A quarter-turn latch holds each hatch of a survey boat shut. Your part joins the folding handle above the lid to the cam below it, and no water may pass along it.

Heights are from the lid's underside, up positive. The latch's bush has a 10 mm bore and reaches from 4 down to -7.9. The handle's fork is 13.4 mm wide inside and folds on a 2 mm cross pin at height 7; the lid's top is at 10. The cam is 4 mm thick, lies directly under the bush, and has an 8.3 mm hole with two flats 6.2 mm apart, which stand square to the cross pin. An M8 lock nut, 9.2 mm high, goes under the cam.

A hand puts in up to 2 N m. Salt spray, sand, years of use. Two per boat, 240 a year.

One turned piece does it, in 316 stainless for the salt. The head is 13 mm across, from height 4 to 10, so it fits the fork and ends flush with the lid. A 2.1 mm cross hole at height 7 takes the pin.

The shank is 9.9 mm in the 10 mm bore and runs down to -8. The bush ends at -7.9, so the cam clamps against the shank's shoulder and the latch keeps 0.1 mm of float; the nut can be tight without jamming it. A groove 2 mm wide and 7.6 mm at its root holds a 1.5 mm O-ring. The bore leaves it 1.2 mm, a squeeze of 20%.

Below that, 15 mm of M8 thread takes cam and nut, 13.2 mm together. Flats 6 mm apart are milled on it to drive the cam. Even counted as a 6 mm round, that end sees 16 × 2,000 / (π × 6³) = 47 MPa.

The part in OpenSCAD (millimetres):

```openscad
// Latch spindle.

$fn = 96;
eps = 0.01;

LEDGE_Z = 8;
LID_T = 10;
RECESS_DEPTH = 6;
HANDLE_T = 6;
HANDLE_PIN_D = 2;
SPINDLE_D = 10;
SPINDLE_HEAD_D = 13;
SPINDLE_THREAD_D = 8;
SPINDLE_THREAD = 15;
SPINDLE_FLATS = 6;
SPINDLE_GROOVE = [7.6, -3, -1];
SIDES = [1, -1];  // toward +y and -y

LATCH_FLOOR = LID_T - RECESS_DEPTH;
LATCH_PIN_Z = LATCH_FLOOR + HANDLE_T / 2;
SPINDLE_R = SPINDLE_D / 2 - 0.05;
SPINDLE_END = -LEDGE_Z - SPINDLE_THREAD;

// The half section (radius, z) of a round piece.
LATCH_SPINDLE = [
    [SPINDLE_HEAD_D / 2 - 0.5, LID_T],
    [SPINDLE_HEAD_D / 2, LID_T - 0.5],
    [SPINDLE_HEAD_D / 2, LATCH_FLOOR],
    [SPINDLE_R, LATCH_FLOOR],
    [SPINDLE_R, -LEDGE_Z],
    [SPINDLE_THREAD_D / 2, -LEDGE_Z],
    [SPINDLE_THREAD_D / 2, SPINDLE_END + 0.9],
    [SPINDLE_THREAD_D / 2 - 0.9, SPINDLE_END]
];

module turned(outside) {
    rotate_extrude()
        polygon(concat(outside, [[0, SPINDLE_END], [0, LID_T]]));
}

module ring_groove(root, low, high) {
    rotate_extrude()
        translate([root / 2, low])
            square([root / 2, high - low]);
}

module spindle() {
    difference() {
        turned(LATCH_SPINDLE);

        ring_groove(SPINDLE_GROOVE[0], SPINDLE_GROOVE[1], SPINDLE_GROOVE[2]);

        for (s = SIDES)
            translate([-SPINDLE_D / 2, s * (SPINDLE_FLATS / 2 + 2) - 2, SPINDLE_END - eps])
                cube([SPINDLE_D, 4, SPINDLE_THREAD + eps]);

        translate([0, 0, LATCH_PIN_Z])
            rotate([90, 0, 0])
                cylinder(d = HANDLE_PIN_D + 0.1, h = 2 * SPINDLE_D, center = true);
    }
}

spindle();
```
